Staff open this server with two thumbs and no tools. Design the lid for its steel tray.

Datum: blade middle (x), rear edge (y), underside (z). A fixed strip starts at y 449; from x 93 to 100.3 its lip reaches back to y 447.5. The tray walls' outer faces are x -103.8 (top at z 35.5) and 103.8, the right one stepping in to 102.3 above z 34. L-slots in them take 3 mm pins at y 60, 225 and 420, z 30.5 left and 28 right, which slide 9 mm rearward, then lift. A catch on one pin holds up to 47 N.

Heat sinks reach z 42.6. The bay leaves z 45.3 and x ±106, minus a rail left of x -101.5 above z 38.3.

Seven spring contacts, 17.5 mm wide, hang under the top's edges and must touch the roof: left at y 159, 269, 399; right at 40.5, 141, 269, 383.5. A 140 x 85 mm label at (1, 205) stays below the surface. Volume: 10,000 yearly.

The lid is one pressing of 1 mm galvanised steel from a progressive die, about 0.87 kg before holes. Its top face is at z 45, which leaves 0.3 mm to the roof.

The skirts follow the tray walls 0.2 mm outside them. The left one steps in round the rail, and the right one jogs with the wall. Each has three countersunk holes in which shouldered pins are peened flush, so they don't rub on the bay.

The contacts are riveted beneath. Windows 18.5 mm long, cut through the bent corners, let their tongues out to the roof. Rivet holes are countersunk as well.

The label lies in a recess of 145 x 89 mm, 0.4 mm deep. Deeper would cost clearance: 1.0 mm is left above the heat sink.

An open hem folds the rear edge under, which stiffens it and hides the cut edge from hands. The front right corner is notched for the strip's lip. There are also four 5 mm holes in the top.

Two hollows at x ±80, y 422 give the thumbs a wall to push on. On a smooth top, only friction could push the lid rearward against the catch. With friction of about 0.4 under the thumbs and 0.2 under the pins, 47 N would take 47 / (0.4 - 0.2) = 235 N of downward push, nearly 120 N a thumb. Square against the hollows' 45-degree rear walls, the thumbs need no friction: 47 / (1 - 0.2) = 59 N rearward and as much downward, about 30 N each way a thumb. The front walls serve for closing.

Each hollow's floor is 22 mm wide and 20 mm long, with room for a stuck-on thumb pad of 15.5 x 18 mm. It is 1.5 mm deep, which puts its underside at z 42.5, so the hollows lie beside the heat sinks and not over them.

CAD program (FreeCAD, mm):

```python
"""Cover."""

import FreeCAD as App
import Part
from FreeCAD import Vector

T = 1
R = 1
HEIGHT = 45
COVER_PATH = [(-104.5, 26.5), (-104.5, 37), (-98, 37), (-98, 44.5), (103, 44.5), (103, 34.8), (104.5, 32.6), (104.5, 24.5)]
SKIRT = COVER_PATH[-1][0]
CEILING = HEIGHT - T
COVER_END = 448.7
WALL_END = 447.5
RELIEF = 1.5
HEM_R = 0.8
HEM_LEG = 3.8
COVER_HEM = (-93, 98.5)
PIN_YS = (60, 225, 420)
PIN_Z = {-1: 30.5, 1: 28}
PIN_D = 3
COVER_HOLES, COVER_HOLE = [(-65.5, 405.5), (66, 405.5), (91, 91.5), (-85.5, 87.5)], 5
LABEL_AT, LABEL, LABEL_DEEP = (1.4, 205), (145, 89), 0.4
HOLLOWS, HOLLOW, HOLLOW_DEEP = [(-80, 422), (80, 422)], (22, 20), 1.5  # for the thumbs, beside the heat sinks
CLIPS = [(-93, y, 180) for y in (159, 269, 399)] + [(98, y, 0) for y in (40.5, 141, 269, 383.5)]
CLIP_W = 17.5
EYELET_PITCH, EYELET_D, FLARE = 8.7, 3, 0.3
TAB = (93, 100.3, WALL_END, 39)
SHOULDER_STEP = 0.5
PEEN = 0.5


def bent_sheet(path, length, t=T, r=R):
    """Bent sheet along y, with inside radius r."""
    points = [Vector(x, 0, z) for x, z in path]
    runs = [b - a for a, b in zip(points, points[1:])]
    lefts = [Vector(-d.z, 0, d.x).normalize() for d in runs]
    shifts = [(a + b) * (t / 2 / (1 + a.dot(b))) for a, b in zip(lefts[:1] + lefts, lefts + lefts[-1:])]
    outline = [p + s for p, s in zip(points, shifts)] + [p - s for p, s in zip(points, shifts)][::-1]
    sheet = Part.Face(Part.makePolygon(outline + outline[:1])).extrude(Vector(0, length, 0))

    inside, outside = [], []
    for p, s, a, b in zip(points[1:], shifts[1:], lefts, lefts[1:]):
        inward = s if a.cross(b).y < 0 else s * -1
        inside.append(p + inward)
        outside.append(p - inward)
    for corners, radius in ((inside, r), (outside, r + t)):
        edges = []
        for c in corners:
            middle = c + Vector(0, length / 2, 0)
            edges.append(min(sheet.Edges, key=lambda e: e.CenterOfMass.distanceToPoint(middle)))
        sheet = sheet.makeFillet(radius, edges)
    return sheet


def block(x0, x1, y0, y1, z0, z1):
    return Part.makeBox(x1 - x0, y1 - y0, z1 - z0, Vector(x0, y0, z0))


def hem(body, x0, x1, z):
    """Open hem along the rear edge, between its two reliefs."""
    relief = block(x0 - RELIEF, x1 + RELIEF, 0, HEM_R + 2 * T, z, z + 2 * (HEM_R + T))
    outer = HEM_R + T
    centre = Vector(x0, outer, z + outer)
    leg = HEM_LEG - outer

    def at(y, z):
        return centre + Vector(0, y, z)

    profile = [
        Part.LineSegment(at(leg, outer), at(0, outer)),
        Part.Arc(at(0, outer), at(-outer, 0), at(0, -outer)),
        Part.LineSegment(at(0, -outer), at(leg, -outer)),
        Part.LineSegment(at(leg, -outer), at(leg, -HEM_R)),
        Part.LineSegment(at(leg, -HEM_R), at(0, -HEM_R)),
        Part.Arc(at(0, -HEM_R), at(-HEM_R, 0), at(0, HEM_R)),
        Part.LineSegment(at(0, HEM_R), at(leg, HEM_R)),
        Part.LineSegment(at(leg, HEM_R), at(leg, outer)),
    ]
    fold = Part.Face(Part.Wire([c.toShape() for c in profile])).extrude(Vector(x1 - x0, 0, 0))
    return body.cut(relief).fuse(fold).removeSplitter()


def recess(body, at, length, width, deep):
    """Emboss sunk into the top sheet, walls at 45 degrees."""
    x, y = length / 2 + deep, width / 2 + deep
    punch = block(-x, x, -y, y, -deep, T / 2)
    punch = punch.makeFillet(1 + deep, [e for e in punch.Edges if e.BoundBox.ZLength > deep])
    bottom = min(punch.Faces, key=lambda f: f.CenterOfMass.z)
    punch = punch.makeChamfer(deep, bottom.Edges)
    return body.fuse(punch.translated(Vector(*at, CEILING))).cut(punch.translated(Vector(*at, HEIGHT)))


def countersunk(at, direction, diameter, flare):
    """Cutter for a hole through the sheet, with a 90 degree countersink."""
    radius = diameter / 2 + flare
    hole = Part.makeCylinder(diameter / 2, 2 * T, at, direction)
    return hole.fuse(Part.makeCone(radius, 0, radius, at, direction))


EYELETS = [(x, y + side * EYELET_PITCH / 2) for x, y, _ in CLIPS for side in (-1, 1)]

cover = bent_sheet(COVER_PATH, COVER_END)
cover = hem(cover, *COVER_HEM, HEIGHT - 2 * (HEM_R + T))
cover = cover.cut(block(TAB[0] - RELIEF, SKIRT + T, TAB[2] - 0.3, COVER_END, 0, HEIGHT))
cover = recess(cover, LABEL_AT, *LABEL, LABEL_DEEP)
for at in HOLLOWS:  # the thumbs push on their rear walls
    cover = recess(cover, at, *HOLLOW, HOLLOW_DEEP)

# windows through the corners for the clips' tongues
window = block(3, 7, -CLIP_W / 2 - 0.5, CLIP_W / 2 + 0.5, -2.5, T)
for x, y, turn in CLIPS:
    cover = cover.cut(window.rotated(Vector(0, 0, 0), Vector(0, 0, 1), turn).translated(Vector(x, y, CEILING)))

down = Vector(0, 0, -1)
for x, y in EYELETS:
    cover = cover.cut(countersunk(Vector(x, y, HEIGHT), down, EYELET_D, FLARE))
for x, y in COVER_HOLES:
    cover = cover.cut(Part.makeCylinder(COVER_HOLE / 2, 2 * T, Vector(x, y, HEIGHT), down))

# The countersinks into which the pins' tails are peened.
tail = PIN_D - 2 * SHOULDER_STEP
for side in (-1, 1):
    for y in PIN_YS:
        at = Vector(side * (SKIRT + T / 2), y, PIN_Z[side])
        cover = cover.cut(countersunk(at, Vector(-side, 0, 0), tail, PEEN))

result = cover
Part.show(result)
```
